When an incubator's outer door opens, a switch inside that door must shut off the gas. This part holds the switch where a roller on the cabinet meets its plunger.

- Datums: the inner faces of the door's bottom wall, side wall and front skin.
- The switch's centre is 28 mm above the bottom wall and 21 mm from the side wall. Its flange seats 30 mm from the skin, facing the cabinet.
- The snap-in switch has a body of 20 × 8 mm, the long side level, and a flange of 23 × 9.5 mm. Its lugs catch 1.5 mm behind the flange.
- The roller pushes the plunger 4 mm toward the skin each time the door shuts. The only load is the plunger's light spring.
- A latch rail begins 39 mm above the bottom wall.
- The door's outside must show no fixing.
- 1,500 a year.

An angle of steel DC01, laser-cut and bent once, suits the job. The switch's lugs catch 1.5 mm behind its flange, and the powder coat adds 0.06 to 0.08 mm to each face. The sheet is therefore 1.2 mm, which grows to about 1.35 mm; 1.5 mm sheet would grow to about 1.65 mm, and the lugs wouldn't snap. The opening is cut to 20.3 × 8.3 mm and shrinks to about 20.15 × 8.15 mm. Cut to the body's own 20 × 8 mm, it would shrink to about 19.85 × 7.85 mm, and the switch wouldn't go in.

The upright is 32 mm wide, and the opening leaves 5.85 mm of sheet on each side and 4.85 mm above. Its top edge is 37 mm above the door's bottom wall, 2 mm short of the latch rail. Toward the side wall, 5 mm stays free.

The foot is 20 mm long and lies flat on the bottom wall. It is spot-welded there, so no screw shows on the door's skin, and it is powder-coated together with the door. The foot points toward the skin, the way the roller pushes. That push therefore presses the foot's far end down onto the wall.

The part in build123d (millimetres):

```python
"""Switch bracket.

The origin is the centre of the switch's opening, on the face where its flange seats.
X points to the door's side wall, Y up and Z to the cabinet. The door's bottom wall
is at y = -28, its side wall at x = 21 and its skin at z = -30.
"""

from build123d import *

HEIGHT = 850
THIN, THICK = 1, 1.2  # sheet gauges: the door's, and this bracket's before its powder coat
ROLLER_OUT = 396
CUT = Mode.SUBTRACT


def folded(middle, t, width, plane=Plane.XZ, inside=1):
    """Sheet bent along a middle line, with an inside radius of so many thicknesses."""
    with BuildPart() as part:
        with BuildSketch(plane):
            with BuildLine():
                FilletPolyline(*middle, radius=(inside + 0.5) * t) if len(middle) > 2 else Line(*middle)
            trace(line_width=t)
        extrude(amount=width / 2, both=True)
    return part.part


foot = THIN + THICK / 2 + ROLLER_OUT - HEIGHT / 2
with BuildPart() as part:
    add(folded([(9, -THICK / 2), (foot, -THICK / 2), (foot, -20)], THICK, 32, Plane.YZ))
    Box(20.3, 8.3, 6, mode=CUT)  # the switch's body is 20 x 8; the rest is room for the coat

result = part.part
```
